A bag clamp must slide up a pole freely, stay wherever it is let go, and come down only when a button is pressed. The part wanted does the gripping. Measure from the pole's axis; the hook's side is the front.

- Pole: stainless, 17.46 mm, ground.
- The clamp's slot ends 13 mm behind the axis. Its roof presses the part down there with 30 N.
- A 6 mm hook rod passes 17.5 mm in front.
- A spring pushes up round that rod with about 3 N.
- The button stands 29 mm in front: 8 mm across, with a groove 4 mm in core diameter and 1.3 mm high. It moves down by 1.4 mm and must then free the pole.
- The clamp is 32 mm wide at the pole and tapers to 16 mm at the button.
- It must hold from a friction of 0.1 upward.
- Three in each instrument: 450 a year.

A plate with a close hole grips a pole when it tilts, and needs no screw or teeth. I cut it by laser from 0.8 mm stainless spring steel 301, hard enough for its edges, and ream the hole to 17.5 mm afterwards so that they are sharp.

With 0.04 mm of play it bites at 2.1°, where the two gripping edges differ by 1.43 mm in height. The heel, on which the clamp hangs, lies 11.6 mm behind the axis. So it locks from a friction of 1.43/(2 x 11.6) = 0.06. Each edge presses with about 30 x 11.6/1.43 = 243 N.

The tail ends 26.8 mm in front, inside the button's groove and 0.2 mm from its core. From heel to tail is 38.4 mm, so 1.4 mm of button travel turns the plate by 2.1°: about level, and free.

To slide up without the button, the clamp must lift the plate by its heel. The slot's floor lies 7 mm below the heel, so with the floor alone only the spring lifts the plate, 17.5 mm in front. That tilts it the same way, and it locks upward too, from a friction of 1.43/(2 x 17.5) = 0.04. So I ask the clamp's designer for a ledge in the slot under the heel, from 10 mm behind the axis to the slot's end and 0.3 mm below the plate. It lifts the heel as the clamp rises, and needs at most 3 x 17.5/11.6 = 4.5 N there to undo the spring's tilt and free the plate. When it is let go, the clamp sinks by these 0.3 mm and holds. The plate stays flat, and still goes in from the side, through the 1.1 mm between ledge and roof.

A 6.6 mm hole lets the hook rod through. The outline, 29 mm wide and tapering to 14, stays inside the clamp.

The model, in CadQuery:

```python
"""Pole latch."""

import math
import cadquery as cq

POLE_BORE = 17.5
CLAMP_TIP = 37
CLAMP_TIP_R = 8
HOOK_X = 17.5
LATCH_T = 0.8
LATCH_R = 14.5
LATCH_W = 14
HEEL_X = 11.6
RELEASE_GROOVE = (4, 1.3)
M6_HOLE = 6.6

RELEASE_X = CLAMP_TIP_R - CLAMP_TIP
ROOF_X = RELEASE_X + RELEASE_GROOVE[0] / 2 + 0.2

# A round about the origin that tapers to a smaller one, reach away along -x
tip_radius = LATCH_W / 2
reach = -ROOF_X - tip_radius
lean = math.asin((LATCH_R - tip_radius) / reach)
back_x, back_y = -LATCH_R * math.sin(lean), LATCH_R * math.cos(lean)
tip_x, tip_y = -reach - tip_radius * math.sin(lean), tip_radius * math.cos(lean)
heel_y = math.sqrt(LATCH_R**2 - HEEL_X**2)

latch = (
    cq.Workplane("XY")
    .moveTo(HEEL_X, heel_y)
    .threePointArc((0, LATCH_R), (back_x, back_y))
    .lineTo(tip_x, tip_y)
    .threePointArc((ROOF_X, 0), (tip_x, -tip_y))
    .lineTo(back_x, -back_y)
    .threePointArc((0, -LATCH_R), (HEEL_X, -heel_y))
    .close()
    .moveTo(0, 0)
    .circle(POLE_BORE / 2)
    .moveTo(-HOOK_X, 0)
    .circle(M6_HOLE / 2)
    .extrude(LATCH_T / 2, both=True)
)

result = latch
```
